Please design the top plate of a six-arm drone hub; 150 a year. Datum is the hub's centre. Six arm brackets lie every 60° from +X, each with four M3 threads at radii 115 and 139, 12 either side of its axis. A raised step on each bracket starts at radius 150.5. At full thrust each bracket pushes inward with 609 N.

More M3 screws: six spacers at radius 108, midway between arms; leg stays at (±94.05, ±36.5) and (±94.05, ±44.5); cover feet at (±15, ±89); an antenna bracket at (111.3, -27.3) and (99.1, -28.3). An M4 mast screw sits at (-120, 0). Side panels below reach 120 from the centre, midway between arms, and need covering.

A technician must reach plugs under the middle. An 82 x 116 tray closes that access, on nuts with 4.2 shanks at (±35, ±52). We have no carbon sheet. Outdoor use.

The plate is flat and all its features go straight through, so I rout it from phenolic laminate sheet in one set-up.

Six inward pushes of 609 N make buckling the concern. Resistance follows thickness cubed: 2 mm would keep 30% of what 3 mm has. I take 3 mm and want a proof load on the finished hub.

The outline is 252 across the flats, which overhangs the side panels by 6. A lobe at each arm ends at radius 150, 0.5 short of the bracket's step, and leaves 9.3 mm of laminate beyond the outer screw holes.

The opening is 72 x 104, inside the tray's outline. Its corners have a radius of 14, which leaves 3 mm between the opening and each 4.2 hole for the tray's nuts. M3 holes are 3.4 and the mast's is 4.5, so the many neighbours can find their places.

CAD program (build123d, mm):

```python
"""Upper plate."""

import math
from build123d import *

M3_CLEAR = 3.4
M4_CLEAR = 4.5
ARM_COUNT = 6
LOWER_Z = 506
PLATE = 3  # 2 in carbon; the arms' thrust would buckle so thin a phenolic plate
HUB_FLAT, HUB_EDGE, LOBE_R, LOBE_HALF, PLATE_CORNER = 126, 28, 150, 23, 4
SPACER_R = 108
HATCH = (72, 104, 14)
TRAY_SCREW = (35, 52)
TRAY_NUT = (4.2, 5.6, 1.5)
FOLD_R = 158
BRACKET_HOLES = [(x, y) for x in (-43, -19) for y in (-12, 12)]
SKID_X = 278
PAD_D = 28
LEG_LEAN = 20.5
LEG_Y = 40.5
SKID_Z = PAD_D / 2
LEG_LENGTH = (LOWER_Z - SKID_Z) / math.cos(math.radians(LEG_LEAN))
ROOT_X = SKID_X - LEG_LENGTH * math.sin(math.radians(LEG_LEAN))
STAY_TOP_Y = 4
FOOT_SCREW = (15, 89)
MAST_X = -120
SMA_BOLTS = [(2, 32), (-8, 25)]
SIDES = (1, -1)


def turned(point, degrees):
    v = Vector(*point).rotate(Axis.Z, degrees)
    return v.X, v.Y


def outline(points):
    """A polygon through the points, whichever way round they run."""
    area = sum(a[0] * b[1] - b[0] * a[1] for a, b in zip(points, [*points[1:], points[0]]))
    Polygon(*(points if area > 0 else points[::-1]), align=None)


ARM_ANGLES = [360 / ARM_COUNT * k for k in range(ARM_COUNT)]
FLAT_ANGLES = [a + 30 for a in ARM_ANGLES]
BRACKET_SCREWS = [turned((FOLD_R + x, y), a) for a in ARM_ANGLES for x, y in BRACKET_HOLES]
SPACERS = [turned((SPACER_R, 0), a) for a in FLAT_ANGLES]
LEGS = [(sx, sy) for sx in SIDES for sy in SIDES]
STAYS = [(sx * ROOT_X, sy * LEG_Y) for sx, sy in LEGS]
STAY_TOPS = [(x, y + s * STAY_TOP_Y) for x, y in STAYS for s in SIDES]
TRAY_SCREWS = [(sx * TRAY_SCREW[0], sy * TRAY_SCREW[1]) for sx, sy in LEGS]
ANTENNA_BOLTS = [turned((SPACER_R + x, y), FLAT_ANGLES[5]) for x, y in SMA_BOLTS]
FOOT_SCREWS = [(sx * FOOT_SCREW[0], sy * FOOT_SCREW[1]) for sy in SIDES for sx in SIDES]


def hub_outline():
    with BuildSketch() as plan:
        outline([p for a in ARM_ANGLES for p in (turned((HUB_FLAT, HUB_EDGE), a - 30), turned((LOBE_R, -LOBE_HALF), a), turned((LOBE_R, LOBE_HALF), a), turned((HUB_FLAT, -HUB_EDGE), a + 30))])
        fillet(plan.vertices(), PLATE_CORNER)
    return plan.sketch


with BuildPart() as plate:
    extrude(hub_outline(), PLATE)
    with BuildSketch():
        with Locations(*BRACKET_SCREWS, *SPACERS, *STAY_TOPS, *FOOT_SCREWS, *ANTENNA_BOLTS):
            Circle(M3_CLEAR / 2)
        with Locations((MAST_X, 0)):
            Circle(M4_CLEAR / 2)
        with Locations(*TRAY_SCREWS):
            Circle(TRAY_NUT[0] / 2)
        RectangleRounded(*HATCH)
    extrude(amount=PLATE, mode=Mode.SUBTRACT)

result = plate.part
```
